Each pump shaft needs a part that clamps its bearing cups into the gearbox from the front and carries the oil seal. Take the gearbox wall's front face as datum.

Behind it: a 55 mm bore, with the cup's face 14 mm in. The cup is 51.6 mm inside at that face, and a cage 51.5 mm across stands out of it. The shaft is 30 mm, with a 37 mm collar from 6 mm in. The seal is a bought 30 × 47 × 7. M6 threads lie at ±24, ±24 from the shaft, tightened to 2 N m.

In front: a recess 82 mm across and 12 mm deep, which the pump case closes. A 44 mm seal housing reaches to 8.5 mm from the wall. The second shaft is 64 mm away with the same part, so stay within 32 mm on that side.

Leaked flush water runs through the recess and must not reach the oil. 600 a year.

The part has to press on the cups, not on the wall. Its spigot reaches the cup while the 5 mm flange still stands 0.5 mm off the wall, so all the screw force goes into the bearings. Four M6 give 4 × 2 / (0.2 × 0.006) = 6.7 kN. On the spigot's end, 52 to 54.3 mm across, that is 34 MPa. The 52 mm bore there clears the cage.

The oil seal presses in from behind against a 2 mm lip, ahead of the shaft's collar. A 2 mm O-ring, in a groove 1.5 mm deep round the spigot, closes the way past the outside with about 23% squeeze.

The flange is 80 mm across to carry the screws. It would overlap its neighbour on 64 mm centres, so one side is cut flat 31.5 mm from the shaft.

Leaked water wets the front, hence 304 stainless. It is turned, then the flat and holes are milled, and it is tumbled.

CAD program (build123d, mm):

```python
"""Bearing retainer.

z = 0 is the flange's front face, 5.5 mm ahead of the gearbox wall; z runs back toward the cup.
WALL_AT, FRONT_AT and RETAINER_AT count from the recess's mouth, 12 mm ahead of the wall.
"""

from build123d import *

CENTRES = 64
EDGE = 0.3
CHAMFER = 1
CLEAR = {4: 4.5, 6: 6.6, 8: 9, 10: 11}  # ISO 273
GLAND_W, GLAND_DEEP = 2.65, 1.5  # for 2 mm O-rings
WALL_AT = 12
BEARING_OD = 55
BEARING_T = 17
CUP_T = 13
FRONT_AT = 22
SLIP = 0.06
RETAINER_D, RETAINER_T, RETAINER_FLAT, RETAINER_GAP, RETAINER_GLAND = 80, 5, CENTRES / 2 - 0.5, 0.5, 8.5  # the flange stands clear, so that it clamps the cups
RETAINER_AT = WALL_AT - RETAINER_GAP - RETAINER_T
RETAINER_L = FRONT_AT + BEARING_T - CUP_T - RETAINER_AT
RETAINER_OUTSIDE = [(BEARING_OD - SLIP - 2 * EDGE, RETAINER_L), (BEARING_OD - SLIP, RETAINER_L - CHAMFER), (BEARING_OD - SLIP, RETAINER_T), (RETAINER_D, RETAINER_T)]
RETAINER_SCREWS = [(x, y) for x in (-24, 24) for y in (-24, 24)]
FRONT_LIP_OD = 47
LIP_SEAT = 7.5
RETAINER_LIP, RETAINER_HOLE, CAGE_D, CAGE_AT = 2, 36, 52, 16
RETAINER_INSIDE = [(CAGE_D, RETAINER_L), (CAGE_D, CAGE_AT), (FRONT_LIP_OD, RETAINER_LIP + LIP_SEAT), (FRONT_LIP_OD, RETAINER_LIP), (RETAINER_HOLE, RETAINER_LIP), (RETAINER_HOLE, 0)]


def turned(*points):
    """A half section of (diameter, z) points, revolved about z."""
    with BuildPart() as part:
        with BuildSketch(Plane.XZ):
            Polygon(*[(d / 2, z) for d, z in points], align=None)
        revolve(axis=Axis.Z)
    return part.part


def ring(bore, outside, z0, z1):
    return turned((bore, z0), (outside, z0), (outside, z1), (bore, z1))


def gland(d, z):
    """The groove for a 2 mm O-ring in a diameter d."""
    return ring(d - 2 * GLAND_DEEP, d + 1, z - GLAND_W / 2, z + GLAND_W / 2)


with BuildPart() as retainer:
    add(turned(*RETAINER_OUTSIDE, (RETAINER_D, 0), *RETAINER_INSIDE[::-1]))
    add(gland(BEARING_OD - SLIP, RETAINER_GLAND), mode=Mode.SUBTRACT)
    split(bisect_by=Plane.XZ.offset(-RETAINER_FLAT))
    with Locations(*RETAINER_SCREWS):
        Hole(CLEAR[6] / 2)

result = retainer.part
```
